This is the inner segment of a prosthetic index finger, from knuckle to middle joint.

Datum: knuckle axis; x along the segment, z out of its back, y across.
- Knuckle: a 3 mm shaft in a fixed fork 8 mm wide. The segment swings 80 degrees toward the palm.
- The fork also holds a fixed 2.5 mm rod, at x 4.5, z 3.2 with the finger straight.
- A drive link, 1.5 mm thick, pulls toward the wrist on a 2.5 mm pin, 12 mm long, at x 5.5, z -6.5.
- Middle joint at x 44: the outer segment's tongue, 8 mm wide, on a 2.5 mm pin, 14 mm long.
- A second 1.5 mm link runs from the rod to a point 5 mm from the middle joint.
- A rubber sleeve, bore 15.0 x 14.4 mm, covers the finger from x 25.
- The next finger's centre is at y -20.
- Each pin: 390 N in use, 830 N in a rare overload.
- 300 a year.

Slots, curved clearances and a finger's outside in one small piece suit powder printing in PA12; the pivot holes are reamed afterwards.

The knuckle end is slotted 8.5 mm wide for the fork. A curved slot, 3.3 mm wide at a radius of 5.5 mm, lets the segment swing past the fixed rod. Both links run in a 2 mm slot down the middle, and another 8.5 mm slot takes the outer segment's tongue.

The drive pin sits in a 6.6 mm boss across its full 12 mm: 830 N on 10 x 2.5 mm is 33 MPa. The middle joint's pin has only 2.75 mm of nylon on each side. That is 28 MPa in use but 60 MPa in the overload, above what printed PA12 bears, so this spot needs a test.

Under the sleeve the nose is 15.6 x 15.0 mm, which stretches the rubber by 0.3 mm all round. A web fills the gap toward the next finger, up to 0.2 mm from the midline.

CAD program (build123d, mm):

```python
"""Index base."""

import math
from build123d import *

CUT, KEEP = Mode.SUBTRACT, Mode.INTERSECT
PLAY = 0.25  # between printed faces that move on each other
PIN = 2.5
CRANK_PIN_L = 12
TIGHT = 0.05
FINGERS = {"Index": (30, 44, 25, 42, 1), "Middle": (10, 44, 24, 45, 1), "Ring": (-10, 41, 23.5, 42, 1), "Little": (-30, 36, 21, 35, 0.94)}
FINGER_PITCH, FINGER_W, FINGER_H, FINGER_FULL = 20, 18.2, 17.6, 2.6
SLEEVE_WALL = 1.6
STRETCH = 0.3
CUFF_LEAN = 12
CUFF_FLARE = 1.1
SHAFT_BORE = 3.05
ANCHOR = (4.5, 3.2)  # from the knuckle: the fixed rod of the coupling links
CRANK = (5.5, -6.5)
LINK_SLOT = 2
LUG_Y = 4
CORE_TONGUE = 8
CRANK_BOSS = 6.6


def swung(point, degrees):
    """A point (x, z) of a finger, flexed toward the palm."""
    c, s = math.cos(math.radians(degrees)), math.sin(math.radians(degrees))
    return point[0] * c + point[1] * s, point[1] * c - point[0] * s


def polar(radius, degrees):
    return radius * math.cos(math.radians(degrees)), radius * math.sin(math.radians(degrees))


def rod(d, a, b, mode=Mode.ADD):
    a, b = Vector(a), Vector(b)
    add(Solid.make_cylinder(d / 2, (b - a).length, Plane(a, z_dir=b - a)), mode=mode)


def cross_rod(d, at, half, mode=Mode.ADD):
    """A cylinder along Y through (x, z)."""
    rod(d, (at[0], -half, at[1]), (at[0], half, at[1]), mode)


def block(xs, ys, zs, mode=Mode.ADD, corner=0, along=Axis.Z):
    (x0, x1), (y0, y1), (z0, z1) = sorted(xs), sorted(ys), sorted(zs)
    box = Solid.make_box(x1 - x0, y1 - y0, z1 - z0, Plane((x0, y0, z0)))
    add(box.fillet(corner, box.edges().filter_by(along)) if corner else box, mode=mode)


def about(size, middle=0):
    return middle - size / 2, middle + size / 2


def side_plate(points, half, mode=Mode.ADD):
    """An outline of (x, z) points, extruded both ways along Y."""
    with BuildSketch(Plane.XZ) as outline:
        Polygon(*points, align=None)
    extrude(outline.sketch, half, both=True, mode=mode)


def arc_slot(plane, radius, angles, width):
    with BuildSketch(plane) as slot:
        SlotArc(Edge.make_circle(radius, start_angle=angles[0], end_angle=angles[1]), width)
    return slot.sketch


def patches(bands):
    """Each band is a few rings of control points, and has four Bezier patches round it."""
    return [Face.make_bezier_surface([(ring + ring)[k:k + 4] for ring in band]) for band in bands for k in (0, 3, 6, 9)]


def patched(bands):
    ends = [Face(Wire([Edge.make_bezier(*(ring + ring)[k:k + 4]) for k in (0, 3, 6, 9)])) for ring in (bands[0][0], bands[-1][-1])]
    return Solid(Shell(patches(bands) + ends)).fix()


def smooth_bands(rings):
    """Bands that run through these rings without a crease."""
    gaps = [sum((q - p).length for p, q in zip(a, b)) for a, b in zip(rings, rings[1:])]
    rates = [[(q - p) / gap for p, q in zip(a, b)] for a, b, gap in zip(rings, rings[1:], gaps)]
    slopes = [rates[0], *([(p * h + q * g) / (g + h) for p, q in zip(a, b)] for a, b, g, h in zip(rates, rates[1:], gaps, gaps[1:])), rates[-1]]
    return [[rings[k], [p + v * gap / 3 for p, v in zip(rings[k], slopes[k])], [p - v * gap / 3 for p, v in zip(rings[k + 1], slopes[k + 1])], rings[k + 1]] for k, gap in enumerate(gaps)]


def bent_ring(x, z, lean, height, width, fullness=FINGER_FULL):
    """Control points of a section of a finger or thumb, square to a line that leans up by so many degrees."""
    up, corner = Vector(-math.sin(math.radians(lean)), 0, math.cos(math.radians(lean))), 2 ** (-1 / fullness)
    reach = (1 - corner) / 0.75
    side = [(corner, -corner), (corner + reach, reach - corner), (corner + reach, corner - reach)]
    return [Vector(x, u * width, z) + up * (v * height) for turn in range(4) for u, v in (swung(point, -90 * turn) for point in side)]


def digit(rows):
    return patched(smooth_bands([bent_ring(*row) for row in rows]))


def finger_cuff(name):
    dx, dz = polar(1, -CUFF_LEAN)
    return Plane((FINGERS[name][2], 0, 0), z_dir=(dx, 0, dz))


name = "Index"

y, reach, cuff, _, girth = FINGERS[name]
height, width, wall = FINGER_H / 2 * girth, FINGER_W / 2 * girth, SLEEVE_WALL - STRETCH
fork, anchor = LUG_Y + PLAY, (math.hypot(*ANCHOR), math.degrees(math.atan2(ANCHOR[1], ANCHOR[0])))
with BuildPart() as base:
    add(digit([(x, 0, 0, height + rise, width + 0.2, full) for x, rise, full in ((-5, 0.2, 3.2), (6, 0.7, 2.8), (cuff - 7, 0.3, 2.5), (cuff + 4, CUFF_FLARE, FINGER_FULL))]))
    for side in (-1, 1):
        if abs(y + side * FINGER_PITCH) < 2 * FINGER_PITCH:  # a web toward each neighbour
            block((6.6, cuff - 4.2), (side * 4, side * (FINGER_PITCH / 2 - 0.2)), (-6.5, 5.6), corner=5, along=Axis.Y)
    split(bisect_by=finger_cuff(name), keep=Keep.BOTTOM)
    with BuildPart():  # the nose, under the sleeve
        add(digit([(x, 0, 0, height - wall, width - wall) for x in (cuff - 3, reach + 6)]))
        with BuildSketch(Plane.XZ):
            Polygon((0, -9), (reach - 17.5, -9), (reach, 0), (reach + 1, 4.9), (reach - 8, 9), (0, 9), align=None)
            with Locations((reach, 0)):
                Circle(5)
        extrude(amount=10, both=True, mode=KEEP)
    with BuildSketch(Plane.XZ):
        Polygon((2.6, 12), (2.6, 2.9), (0, 0), (-2.6, -2.9), (3, -8), (4.5, -12), (60, -12), (60, 12), align=None)
        Circle(3.9)
    extrude(amount=12, both=True, mode=KEEP)
    extrude(arc_slot(Plane.XZ, anchor[0], (anchor[1] - 3, anchor[1] + 100), PIN + 0.8), 12, both=True, mode=CUT)
    with BuildSketch(Plane.XZ):
        Polygon((-6, -12), (5.2, -12), (5.2, -2), (8.6, 0), (8.6, 4), (5, 7.3), (2.6, 8.25), (-6, 8.25), align=None)
    extrude(amount=fork, both=True, mode=CUT)
    cross_rod(CRANK_BOSS, CRANK, CRANK_PIN_L / 2)
    side_plate([(0, 7.9), (0, -12), (10.6, -12), (10.6, -7.5), (9, -4.5), (9, -1.4), (reach, -8.2), (reach, -0.5)], LINK_SLOT / 2, CUT)
    block((reach - 9, reach + 9), about(CORE_TONGUE + 2 * PLAY), about(30), CUT)
    cross_rod(SHAFT_BORE, (0, 0), 12, CUT)
    cross_rod(PIN - TIGHT, CRANK, 12, CUT)
    cross_rod(PIN - TIGHT, (reach, 0), 12, CUT)

result = base.part
```
